- Links a float to the shutter of an air vent, so that a falling float opens the nozzle.
- Datum: pivot axis along y, lever level, vent shut; z up.
- Pivot: fixed 1.5 mm pin between lugs 8 mm apart.
- Nozzle: faces down at x = −2.2, z = 0. A cone 1.4 mm across at its mouth widens upward to 2.8 mm at z = 2.2.
- Shutter: rubber button, head 2.6 mm across and 1.1 mm thick, neck 1.6 mm across and 1.3 mm long, with a barb below. Its face should press 0.2 mm into the nozzle.
- Float: hangs at x = −15 on a 1.5 × 8 mm grooved pin, which must be tight in the lever. The float's fin is 2.4 mm thick.
- Swing: 17.5° downward. Float weight 0.1 N.
- Always in hot water or steam, glycol, 110 °C.
- 100,000 a year.

Both the nozzle and the float's fin need room in the middle, so the lever is two rails joined by a bridge. The rails are 1.5 mm thick and leave 4.5 mm between them. Over the rails it is 7.5 mm wide, with about 0.25 mm of play at each lug.

The arms of 15 and 2.2 mm turn 0.1 N at the float into about 0.7 N at the shutter.

The bridge is 3.6 mm long and 1.3 mm thick, to suit the shutter's neck, with a 1.6 mm hole. Its top is at z = −0.9, which puts the shutter's face at +0.2 mm.

The pivot hole is 1.7 mm and runs free. The float-pin hole is 1.5 mm and grips the pin's grooves.

PPS-GF40 hardly swells in hot water, so the pivot stays free. The lever is moulded with its parting through both pin holes, which side slides form.

The part in FreeCAD (millimetres):

```python
"""Lever. From the middle of its pivot."""

import FreeCAD as App
import Part
from FreeCAD import Vector

SHORT_ARM, LONG_ARM = 2.2, 15
PIN_D = 1.5
PIN_HOLE = 1.7
LEVER_W = 7.5
RAIL_T = 1.5
EYE_R = 2.2
TIP_R = 2
BRIDGE_T = 1.3
BRIDGE_L = 3.6
SHUTTER_NECK = 1.6

inside = LEVER_W - 2 * RAIL_T
side = -LEVER_W / 2
y_axis = Vector(0, 1, 0)

eye_bottom = Vector(0, side, -EYE_R)
eye_top = Vector(0, side, EYE_R)
tip_top = Vector(-LONG_ARM, side, TIP_R)
tip_bottom = Vector(-LONG_ARM, side, -TIP_R)
heel = Vector(-2 * SHORT_ARM, side, -EYE_R)
outline = Part.Wire([
    Part.Arc(eye_bottom, Vector(EYE_R, side, 0), eye_top).toShape(),
    Part.LineSegment(eye_top, tip_top).toShape(),
    Part.Arc(tip_top, Vector(-LONG_ARM - TIP_R, side, 0), tip_bottom).toShape(),
    Part.LineSegment(tip_bottom, heel).toShape(),
    Part.LineSegment(heel, eye_bottom).toShape(),
])
rail = Part.Face(outline).extrude(y_axis * RAIL_T)
rail = rail.cut(Part.makeCylinder(PIN_D / 2, LEVER_W, Vector(-LONG_ARM, side, 0), y_axis))
rail = rail.cut(Part.makeCylinder(PIN_HOLE / 2, LEVER_W, Vector(0, side, 0), y_axis))
other_rail = rail.translated(y_axis * (inside + RAIL_T))

bridge = Part.makeBox(
    BRIDGE_L, inside, BRIDGE_T, Vector(-SHORT_ARM - BRIDGE_L / 2, -inside / 2, -EYE_R)
)
bridge = bridge.cut(
    Part.makeCylinder(SHUTTER_NECK / 2, BRIDGE_T, Vector(-SHORT_ARM, 0, -EYE_R))
)

result = bridge.multiFuse([rail, other_rail]).removeSplitter()
Part.show(result)
```
